- Closes the gear end of a servo and carries it by two lugs.
- Datum: joint with the metal case below, 40.5 x 20 mm; x from the output axis, case middle at x = -10.
- Output shaft, 6 mm: bearing 6 x 10 x 2.5 from 9.7 mm up; sealing ring 6 x 0.8 above it; horn from 15 mm up.
- Gear pins at x = -10.75 and -20.35, in bushes of 3.6 mm diameter from 9.3 to 11.3 mm; pins end at 11.3 and 11.7 mm.
- Largest gear: 16.9 mm across, on the output axis, up to 6.6 mm.
- A rim from below enters 0.7 mm, 1.3 mm inside the outline. Pips on its corners reach 0.89 mm up; the screw posts crush them by 0.04 mm and so hold it down.
- Joint seal: a ring 0.6 mm thick round that rim, in a groove of the metal case; the joint face presses on it.
- Four thread-forming 1.8 mm screws on 34.7 x 14.2 mm reach 6.7 mm up, 150 N each.
- Mounting: M4 on 49 x 10 mm, seated at the joint plane.
- Label on top: 11 mm along x, 16 mm across, 0.1 mm thick, its middle at x = -20.
- Loads: bearing 170 N in service and 370 N if the head is blocked upright, first bush 200 N, 1.96 N m through the lugs.
- Splashes; 20,000 a year.

Bearing, bushes, seal, screw threads and lugs all belong to one piece, so I mould it in PA6-GF30. The mould parts at the lugs' underside, and one core forms the whole gear room, which keeps the bearing and both pin seats true to each other.

The side wall is 1.29 mm at the joint, snug on the rim from below. That leaves about 0.2 mm a side round the largest gear. The roof is 1.4 mm thick, but 1.3 mm under the label, 1 mm under the groove across its top and 0.9 mm over the end of the second pin. It slopes down at the ends and rises to a plateau over the pins and a collar round the shaft.

Bearing and bushes are pressed in with 0.04 mm of interference. Between the seat's lead-in and the bush's chamfer 1.48 mm of length bears, so the first bush puts 200 / (3.6 x 1.48) = 38 MPa on its seat, about a third of the damp material's strength. The sealing ring has its own step above the bearing. Corner posts give each screw nearly 6 mm of thread.

The lugs are 3 mm thick, each with a tapered rib, and their holes are open to the ends. The case's side walls and the lugs have 1 degree of draft.

The model, in CadQuery:

```python
"""Top case. z counts from the servo's underside: the joint, the brief's datum, lies at z = 27."""

import math
import cadquery as cq

CASE_L, CASE_W, CASE_R = 40.5, 20, 1.5
CASE_X = -10  # middle of the case
CASE_END = CASE_X + CASE_L / 2
CASE_TAIL = CASE_X - CASE_L / 2
SLEEVE_TOP = 27
DRAFT = 1
SEAT_R = 1.3
SPIGOT_INSET = 1.3
SCREW_INSET = 2.9
CORNERS = [(i, j) for i in (1, -1) for j in (1, -1)]
CASE_SCREWS = [(CASE_X + i * (CASE_L / 2 - SCREW_INSET), j * (CASE_W / 2 - SCREW_INSET)) for i, j in CORNERS]
CASE_SCREW_PILOT = 1.45
PILOT_TOP = 34.5
TOP_WALL, ROOF_WALL, ROOM_DRAFT = SPIGOT_INSET - 0.01, 1.4, 0.6  # the wall is snug on the rim from below
POST_R, POST_Z = 1.55, 27.85  # its screw posts
ROOF = [(CASE_TAIL, 36.5), (-24, 36.8), (-3, 39.7), (3, 39.7), (CASE_END, 36.5)]  # side outline
ROOF_BLEND, ROOF_EDGE_R = 9, 0.4
PLATEAU_TOP, PLATEAU_FOOT = 40, 36
PLATEAU_HEAD = (-26.6, -4, 17.4)  # from x, to x, width
PLATEAU_BASE = (-28.9, -2, 18.6)
PLATEAU_ROOM = (-25.8, -4, 14.8)
GROOVE_X, GROOVE_W, GROOVE_DEPTH, GROOVE_BOW_R = -13.1, 0.9, 0.4, 2.5
COLLAR_TOP, COLLAR_D, COLLAR_FOOT, COLLAR_FOOT_D = 41, 12, 36.8, 17.6
LABEL_X = -20
LABEL_L = 11
LABEL_W = 16
LABEL_T = 0.1
LUG_SPAN, LUG_W, LUG_T, LUG_R = 54.5, 18.6, 3, 1.5
LUG_PITCH, LUG_ROWS, LUG_HOLE, LUG_SLOT = 49, 10, 4.3, 2.6
LUG_HOLES = [(CASE_X + i * LUG_PITCH / 2, j * LUG_ROWS / 2) for i in (1, -1) for j in (1, -1)]
RIB_L, RIB_H, RIB_ROOT, RIB_TIP = 5.5, 1.8, 2.6, 1.4
MESHES = [  # module, pinion teeth, wheel teeth, shift, pinion's outside diameter, backlash
    (0.3, 8, 49, 0.55, 3.25, 0.06),  # the finest hob is module 0.3
    (0.3, 12, 52, 0.3, 4.35, 0.05),
    (0.4, 12, 36, 0.5, 5.9, 0.06),
    (0.5, 10, 33, 0.6, 6.4, 0.04),
]
CENTRES = [module * (pinion + wheel) / 2 for module, pinion, wheel, *_ in MESHES]
CENTRE_X = -CENTRES[3]  # pin of the first and third gear
SECOND_X = CENTRE_X - CENTRES[1]
PIN_D = 2
CENTRE_PIN_L, SECOND_PIN_L = 14, 10
BUSH_D = 3.6
BUSH_L = 2
PLASTIC_PRESS = 0.04
LOWER_BUSH_Z, UPPER_BUSH_Z, PIN_PLAY = 24.3, 36.3, 0.3
HOOD_TOP = 31.7
SECOND_PIN_Z = HOOD_TOP - 3
UPPER_BEARING = (6, 10, 2.5)
OUTPUT_TEETH_TOP = 33.6
UPPER_BEARING_Z = 36.7
SHAFT_SEAL_SEAT_D = 7.3
SHAFT_SEAL_Z = 39.45
SHAFT_SEAL_W = 1
SHAFT_HOLE = 6.3


def pad_outline(z, start, end, width, radius):
    outline = cq.Sketch().rect(end - start, width).vertices().fillet(radius)
    return outline.moved(cq.Location(((start + end) / 2, 0, z)))


def case_outline(z, inset=0, radius=CASE_R):
    return pad_outline(z, CASE_TAIL + inset, CASE_END - inset, CASE_W - 2 * inset, radius)


def corner_outlines(z, radius):
    """Four squares that fill the corners of the case and are rounded about its screws."""
    side = 8
    out = side / 2 - radius
    centres = [(x + math.copysign(out, x), y + math.copysign(out, y)) for x, y in CASE_SCREWS]
    outline = cq.Sketch().push(centres).rect(side, side).reset().vertices().fillet(radius)
    return outline.moved(cq.Location((0, 0, z)))


def above_roof(drop=0):
    """All that lies over the top case's sloping roof, or over a ceiling that much lower."""
    line = [(x, z - drop) for x, z in ROOF]
    outline = (
        cq.Sketch()
        .polygon([*line, (CASE_END, 50), (CASE_TAIL, 50), line[0]])
        .vertices("not (<X or >X)")
        .fillet(ROOF_BLEND)
        .reset()
    )
    return cq.Workplane("XZ", origin=(0, CASE_W, 0)).placeSketch(outline).extrude(2 * CASE_W)


def top_case_room():
    """The hollow of the top case"""
    ceiling = PLATEAU_TOP - ROOF_WALL
    seat_top = UPPER_BEARING_Z + UPPER_BEARING[2]
    plateau_room = (
        cq.Workplane()
        .placeSketch(pad_outline(OUTPUT_TEETH_TOP, *PLATEAU_ROOM, 1))
        .extrude(ceiling - OUTPUT_TEETH_TOP, taper=DRAFT)
    )
    posts = (
        cq.Workplane()
        .placeSketch(corner_outlines(POST_Z, POST_R))
        .extrude(ceiling - POST_Z, taper=-ROOM_DRAFT)
    )
    room = (
        cq.Workplane()
        .placeSketch(case_outline(SLEEVE_TOP, TOP_WALL, SEAT_R))
        .extrude(ceiling - SLEEVE_TOP, taper=ROOM_DRAFT)
        .cut(above_roof(ROOF_WALL))
        .union(plateau_room)
        .cut(posts)
        .cut(cq.Solid.makeCone(6.3, 6.4, 2.8, cq.Vector(0, 0, UPPER_BEARING_Z)))  # boss of the upper bearing
    )
    for x, pin_top in [
        (CENTRE_X, LOWER_BUSH_Z + CENTRE_PIN_L + PIN_PLAY),
        (SECOND_X, SECOND_PIN_Z + SECOND_PIN_L + PIN_PLAY),
    ]:  # pin bosses
        foot = cq.Vector(x, 0, UPPER_BUSH_Z + 0.1)
        room = (
            room.cut(cq.Solid.makeCone(2.8, 2.9, 2.7, foot))
            .union(cq.Solid.makeCylinder((BUSH_D - PLASTIC_PRESS) / 2, BUSH_L - 0.1, foot))
            .union(cq.Solid.makeCone(BUSH_D / 2 + 0.2, BUSH_D / 2 - 0.1, 0.3, foot))
            .union(cq.Solid.makeCylinder(PIN_D / 2 + 0.1, BUSH_L, cq.Vector(x, 0, pin_top - BUSH_L)))
        )
    seat = (UPPER_BEARING[1] - PLASTIC_PRESS) / 2
    shaft_room = (
        cq.Workplane("XZ")
        .polyline([
            (0, UPPER_BEARING_Z), (seat + 0.3, UPPER_BEARING_Z), (seat, UPPER_BEARING_Z + 0.3), (seat, seat_top),
            (seat - 0.6, seat_top), (seat - 0.6, SHAFT_SEAL_Z), (SHAFT_SEAL_SEAT_D / 2 + 0.15, SHAFT_SEAL_Z),
            (SHAFT_SEAL_SEAT_D / 2, SHAFT_SEAL_Z + 0.15), (SHAFT_SEAL_SEAT_D / 2, SHAFT_SEAL_Z + SHAFT_SEAL_W),
            (SHAFT_HOLE / 2, SHAFT_SEAL_Z + SHAFT_SEAL_W), (SHAFT_HOLE / 2, COLLAR_TOP), (0, COLLAR_TOP)])
        .close()
        .revolve(360, (0, 0, 0), (0, 1, 0))
    )
    pilots = (
        cq.Workplane("XY", origin=(0, 0, SLEEVE_TOP))
        .pushPoints(CASE_SCREWS)
        .circle(CASE_SCREW_PILOT / 2)
        .extrude(PILOT_TOP - SLEEVE_TOP)
    )
    return room.union(shaft_room).union(pilots)


lug_top, root, tip = SLEEVE_TOP + LUG_T, CASE_L / 2 - 1, CASE_L / 2 + RIB_L
side = [(tip, RIB_TIP / 2), (root, RIB_ROOT / 2), (-root, RIB_ROOT / 2), (-tip, RIB_TIP / 2)]
ribs = (  # a wedge on each lug, which narrows to its tip
    cq.Workplane("XZ", origin=(CASE_X, RIB_ROOT, lug_top))
    .polyline([(-tip, 0), (tip, 0), (root, RIB_H), (-root, RIB_H)])
    .close()
    .extrude(2 * RIB_ROOT)
    .intersect(
        cq.Workplane("XY", origin=(CASE_X, 0, lug_top))
        .polyline([*side, *[(-x, -y) for x, y in side]])
        .close()
        .extrude(RIB_H)
    )
)

case = (
    cq.Workplane()
    .placeSketch(case_outline(SLEEVE_TOP))
    .extrude(COLLAR_TOP - SLEEVE_TOP, taper=DRAFT)
    .cut(above_roof())
)
roof = case.faces().filter(lambda face: face.normalAt().z > 0.5).vals()
roof_rim = [
    edge
    for face in roof
    for edge in face.Edges()
    if sum(any(edge.isSame(e) for e in other.Edges()) for other in roof) == 1
]
case = case.newObject(roof_rim).fillet(ROOF_EDGE_R)
plateau = (
    cq.Workplane()
    .placeSketch(
        pad_outline(PLATEAU_FOOT, *PLATEAU_BASE, 1),
        pad_outline(PLATEAU_TOP, *PLATEAU_HEAD, 0.6),
    )
    .loft()
)
collar = cq.Solid.makeCone(COLLAR_FOOT_D / 2, COLLAR_D / 2, COLLAR_TOP - COLLAR_FOOT, cq.Vector(0, 0, COLLAR_FOOT))
groove_outline = (  # the groove bows round a tongue of the label's pad
    cq.Sketch()
    .circle(GROOVE_BOW_R + GROOVE_W / 2)
    .push([(-CASE_W / 2, 0)])
    .rect(CASE_W, CASE_W, mode="s")
    .reset()
    .rect(GROOVE_W, CASE_W)
    .circle(GROOVE_BOW_R - GROOVE_W / 2, mode="s")
    .clean()
)
groove = (
    cq.Workplane()
    .placeSketch(groove_outline.moved(cq.Location((GROOVE_X, 0, PLATEAU_TOP))))
    .extrude(-GROOVE_DEPTH)
)
label = (
    cq.Workplane()
    .placeSketch(pad_outline(
        PLATEAU_TOP, LABEL_X - LABEL_L / 2 - 0.2, LABEL_X + LABEL_L / 2 + 0.2, LABEL_W + 0.4, 0.8))
    .extrude(-LABEL_T)
)
case = case.union(plateau).union(collar).cut(groove).cut(label)

# Lugs: the standard servo's four holes, 49 x 10, open to the ends
lugs = (
    cq.Workplane()
    .placeSketch(pad_outline(SLEEVE_TOP, CASE_X - LUG_SPAN / 2, CASE_X + LUG_SPAN / 2, LUG_W, LUG_R))
    .extrude(LUG_T, taper=DRAFT)
)
lug_holes = (
    cq.Workplane("XY", origin=(0, 0, SLEEVE_TOP))
    .pushPoints(LUG_HOLES)
    .circle(LUG_HOLE / 2)
    .extrude(LUG_T)
)
lug_slots = (
    cq.Workplane("XY", origin=(0, 0, SLEEVE_TOP))
    .pushPoints([(x + math.copysign(2, x), y) for x, y in LUG_HOLES])
    .rect(4, LUG_SLOT)
    .extrude(LUG_T)
)
case = case.union(lugs).cut(lug_holes).cut(lug_slots).union(ribs).cut(top_case_room())

result = case
```
